In a 400 A switch pole, a terminal brings the current from a cable lug or busbar through the housing to a fixed contact knife. Distances count outward from the rotor's axis.

- Lug or bar: M10 bolt at 80 mm, clamped on the terminal's flat side.
- Housing: an opening of 6.1 × 25.1 mm through its end wall, which lies from 57 to 60 mm.
- Knife: copper, 5 mm thick, square to the terminal's flat side and in its middle. It ends at 56.9 mm, is joined permanently, and must itself bear on the end wall when the cable pulls.
- The moving blades sweep up to 38 mm, on both sides of the knife.
- Current: 400 A continuously, with 40 °C round the cabinet.
- Fault: at a 30 kA peak the next pole, 44 mm away, pushes sideways with 2×10⁻⁷ × 30,000² / 0.044 = 4,090 N/m.
- We need 8,000 a year.

Copper ETP, 25 × 6 mm, nearly fills the housing's opening and carries 400 / 150 = 2.7 A/mm². At 8,000 a year a flat blank with one hole and one slot is a stamping.

The slot is 5.1 mm wide and takes the knife crosswise. Beside it (25 − 5.1) × 6 = 119 mm² remain, or 3.4 A/mm². Brazing along both flanks gives about 170 mm² for the current to cross. The slot runs on to 57.9 mm, 1 mm past the knife's end, so that its rounded corners don't hold the knife back from the housing wall, which it must meet when a cable pulls.

The inner end stops at 41 mm, which clears the blades by 3 mm. The outer end lies 12.5 mm beyond the bolt, as far as the sides do. An 11 mm hole leaves 84 mm² beside the M10 bolt, or 4.8 A/mm², but there the lug or bar lying on the terminal shares the current.

Silver plating follows the brazing and keeps the bolted face from oxidising.

CAD program (CadQuery, mm):

```python
"""Terminal."""

import cadquery as cq

POLE_H = 120
POLE_WALL = 3
TERMINAL_W, TERMINAL_T, TERMINAL_ROOT, TERMINAL_HOLE, BOLT_HOLE = 25, 6, 41, 80, 11  # for a lug M10
KNIFE_T = 5
KNIFE_HEEL = POLE_H / 2 - POLE_WALL - 0.1

w, slot = TERMINAL_W / 2, KNIFE_T / 2 + 0.05
root = cq.Workplane("XY", origin=(0, TERMINAL_ROOT, 0))
knife_slot = root.box(2 * slot, KNIFE_HEEL + 1 - TERMINAL_ROOT, TERMINAL_T, centered=(True, False, True))

terminal = (
    root.box(TERMINAL_W, TERMINAL_HOLE + w - TERMINAL_ROOT, TERMINAL_T, centered=(True, False, True))
    .cut(knife_slot)
    .edges("|Z and >>Y[2]").fillet(1)
    .edges("|Z and (<Y or >Y)").fillet(1.5)
    .faces(">Z").workplane(origin=(0, TERMINAL_HOLE, 0))
    .hole(BOLT_HOLE)
)

result = terminal
```
